Background: on the sloping nose of an unmanned helicopter, this part lies between the chassis and a payload bracket, and carries four stand-offs for accessories.

Positions are (across, up the slope) in mm, from midway between the bracket's screws.

- Behind: a flat aluminium block, 72 mm wide, from -4 to 18.5 up the slope. It has M3 threads at (±14, 0) and (±20, 15).
- In front: a payload bracket, 68 mm wide, from -4.5 to 10.2 up the slope. Its screws pass through this part at (±14, 0).
- Stand-offs: 9 mm across, with M3 threads, at (±36, -19.5) and (±36, 22).
- Load: the payload's 20 N, acting 75 mm ahead, so 1.5 N m that tips the bracket forward and down. Each accessory adds 2 N.
- Outdoor use, with vibration.
- 150 needed yearly.

All the neighbours are flat and their screws are parallel, so a flat plate does the work. Phenolic laminate, 2.5 mm thick, is routed from sheet in one set-up and doesn't corrode.

The payload's moment barely bends it. The bracket tips about the block's lower edge, 4 mm under the screws, so the two screws share 1.5 / 0.004 = 375 N. They run on into the aluminium block, and the plate between is only squeezed.

The outline, 84 x 57 mm, follows the stand-offs: it leaves 6 mm from their hole centres to the side edges. All eight holes are 3.4 mm, clearance for M3, because every thread is in metal. Below the block nothing bears on the middle of the plate, so a 54 x 15 mm window takes out weight there.

The part in build123d (millimetres):

```python
"""Nose plate: x across, y up the slope, z = 0 on the block. The brief's zero, midway between the bracket's screws, is at y = 9."""

from build123d import *

CLEAR = {2.5: 2.9, 3: 3.4, 4: 4.5, 6: 6.6}  # clearance holes, ISO 273
CORNER = 3.5  # inside corners of milled pockets
PLATE = 2.5  # thickness
NOSE_PLATE_S, NOSE_PLATE_HALF = (-20, 37), 42
SPACER_SS = (-10.5, 31)
SPACER_Y = 36
WEDGE_S = 9
WEDGE_YS = (-14, 14)
NOSE_PLATE_SCREW_S, NOSE_PLATE_SCREW_Y = 24, 20


def outline(points, radius=0):
    """A polygon with rounded corners; a third number in a point is that corner's own radius."""
    area = sum(a[0] * b[1] - b[0] * a[1] for a, b in zip(points, points[1:] + points[:1]))
    points = points if area > 0 else points[::-1]
    with BuildSketch(mode=Mode.PRIVATE) as shape:
        Polygon(*[p[:2] for p in points], align=None)
        for p in points:
            if r := (p[2] if len(p) > 2 else radius):
                fillet(shape.vertices().sort_by_distance((*p[:2], 0))[0], r)
    return shape.sketch


def window(x0, x1, y0, y1, radius=CORNER):
    return outline([(x0, y0), (x1, y0), (x1, y1), (x0, y1)], radius)


def prism(sketch, start, end, plane=Plane.XY, mode=Mode.ADD):
    """Extrudes a sketch, or several, between two levels over a plane."""
    faces = [plane.offset(start) * face for one in (sketch if isinstance(sketch, list) else [sketch]) for face in one.faces()]
    extrude(faces, amount=end - start, dir=plane.z_dir, mode=mode)


def pocket(sketch, start, end, plane=Plane.XY):
    prism(sketch, start, end, plane, Mode.SUBTRACT)


with BuildPart() as plate:
    prism(window(-NOSE_PLATE_HALF, NOSE_PLATE_HALF, *NOSE_PLATE_S, 3), 0, PLATE)
    pocket(window(-27, 27, -13, 2), 0, PLATE)
    with Locations(*[(side * SPACER_Y, s) for side in (-1, 1) for s in SPACER_SS], *[(y, WEDGE_S) for y in WEDGE_YS], *[(side * NOSE_PLATE_SCREW_Y, NOSE_PLATE_SCREW_S) for side in (-1, 1)]):
        Hole(CLEAR[3] / 2)

result = plate.part
```
